This part ties one finger of a prosthetic hand to its palm; we need 240 a year. Datum: the centre of the knuckle's hinge pin, 4.76 mm across, which must sit fast in the part.

- The finger's two eyes turn on the pin, one each side, 6.4 mm apart, with 4.3 mm of room round its centre.
- The palm's socket is 6.3 mm wide. Its back wall is 3 mm behind the pin, its floor 18.5 mm below, and its front is open to the cord's way. It supports the part from 5.6 mm down.
- An M4 screw comes from the back, 13.5 mm below the pin, and reaches 5.8 mm in.
- A ceramic eyelet, 3 mm body, stands 5.1 mm ahead and 8 mm below, in a window 7 mm wide that reaches 7.5 mm ahead.
- A 1.2 mm cord at up to 360 N runs over the front, 4.3 mm from the pin. With the finger folded it has up to 300 N and turns up to 56° at the eyelet.

A knock puts 40 N sideways on the fingertip, 77 mm above the pin and 35 mm ahead. Sweat and rain reach it.

The knock sets the material. At the socket's mouth it bends the part with 40 × (77 + 5.6) = 3.3 N m. A 6 × 6 mm shank has 36 mm³, so 91 MPa. The knock also twists it with 40 × 35 = 1.4 N m, or 1400 / (0.208 × 6³) = 31 MPa of shear. Together they make √(91² + 3 × 31²) = 106 MPa: easy for 6061-T6, too much for nylon.

The side view holds nearly everything, so I cut it by laser from 6 mm plate, which leaves 0.2 mm of play beside each eye. The head is a 4 mm radius round a 4.74 mm hole that grips the pin. A laser can't hold that grip of 0.02 mm, so this hole is drilled small, and reamed to 4.74 mm after anodising. The foot's corners are chamfered to clear the socket's.

A beak, 3 mm thick and 7.4 mm out, carries the eyelet in a 3.05 mm hole. The folded cord pulls it outward with 300 × sin 56° = 249 N; beside the hole 2.8 × 3 mm remains, or 30 MPa. Its end is milled round to suit the window.

A track 0.3 mm deep is milled in the head, so the cord's centre lies at 4 - 0.3 + 0.6 = 4.3 mm and can't wander. Anodising keeps sweat off, except in the reamed hole, which is bare round a stainless pin. So the pin is pressed in with waterproof grease, which keeps sweat out there and doesn't hinder the eyes.

CAD program (build123d, mm):

```python
"""Knuckle tongue."""

from math import cos, radians, sin
from build123d import *

DOWN = (Align.CENTER, Align.CENTER, Align.MAX)
ACROSS = Rot(0, 90, 0)
FROM_BACK = Rot(-90, 0, 0)
EDGE = 0.3  # lead-in chamfers
PIN_D = 4.76
METAL_PRESS = 0.02
TONGUE_T = 6
TONGUE_R = 4
TONGUE_W = 6
TONGUE_L = 18.5
TONGUE_CHAMFER = 0.6
TONGUE_SCREW_DROP = 13.5
BUTTON_THREAD = 4
TRACK_R, TRACK_DEPTH, TRACK_ANGLES = 1.5, 0.3, (150, 210)  # the milled groove in the tongue's head, where the cord of an open finger lies
BEAK_OUT, BEAK_DROP, BEAK_T = 7.4, 8, 3  # the tongue's round beak, from its pin
EYELET_OUT = 5.1
EYELET_SEAT = 3.05


def polar(r, angle):
    return (r * cos(radians(angle)), r * sin(radians(angle)))


def led_in_hole(diameter, depth):
    """A hole that runs up from z = 0, with a chamfer at its mouth."""
    r = diameter / 2
    with BuildPart() as hole:
        with BuildSketch(Plane.XZ):
            Polygon((0, 0), (r + EDGE, 0), (r, EDGE), (r, depth), (0, depth), align=None)
        revolve(axis=Axis.Z)
    return hole.part


def tongue_outline(gap=0.0):
    """With a gap, the tongue's socket: its back and its foot bear on the palm."""
    with BuildSketch() as outline_:
        Circle(TONGUE_R + gap)
        with Locations((TONGUE_W / 2, 0)):
            Rectangle(TONGUE_W + gap, TONGUE_L, align=(Align.MAX, Align.MAX))
    return outline_.sketch


def beak_plan(width, gap=0.0):
    """The tongue's beak, seen along the finger: a D with its flat on the shank. Wider, it is the knuckle's window."""
    with BuildSketch() as plan:
        with Locations((0, width / 2 - BEAK_OUT - gap)):
            Circle(width / 2)
            Rectangle(width, width, align=(Align.CENTER, Align.MIN))
        split(bisect_by=Plane.XZ.offset(TONGUE_W / 2 - gap))
    return plan.sketch


TONGUE_THREAD = Pos(0, TONGUE_W / 2, -TONGUE_SCREW_DROP) * FROM_BACK
EYELET = Pos(0, -EYELET_OUT, -BEAK_DROP)

with BuildPart() as tongue:
    with BuildSketch(Plane.YZ) as side:
        add(tongue_outline())
        chamfer(side.vertices().group_by(Axis.Y)[0], TONGUE_CHAMFER)
    extrude(amount=TONGUE_T / 2, both=True)
    extrude(Pos(0, 0, -BEAK_DROP) * beak_plan(TONGUE_T), amount=BEAK_T, dir=(0, 0, -1))
    with BuildSketch(Plane.XY.rotated((TRACK_ANGLES[0] - 180, 0, 0))):
        with Locations((0, TRACK_DEPTH - TONGUE_R - TRACK_R)):
            Circle(TRACK_R)
    revolve(axis=Axis.X, revolution_arc=TRACK_ANGLES[1] - TRACK_ANGLES[0], mode=Mode.SUBTRACT)
    with Locations(*[(0, *polar(TONGUE_R - TRACK_DEPTH + TRACK_R, angle)) for angle in TRACK_ANGLES]):
        Sphere(TRACK_R, mode=Mode.SUBTRACT)
    with Locations(Pos(-TONGUE_T / 2, 0, 0) * ACROSS):
        add(led_in_hole(PIN_D - METAL_PRESS, TONGUE_T), mode=Mode.SUBTRACT)
    with Locations(TONGUE_THREAD):
        Cylinder(BUTTON_THREAD / 2, TONGUE_W, align=DOWN, mode=Mode.SUBTRACT)
    with Locations(EYELET):
        Cylinder(EYELET_SEAT / 2, BEAK_T, align=DOWN, mode=Mode.SUBTRACT)

result = tongue.part
```
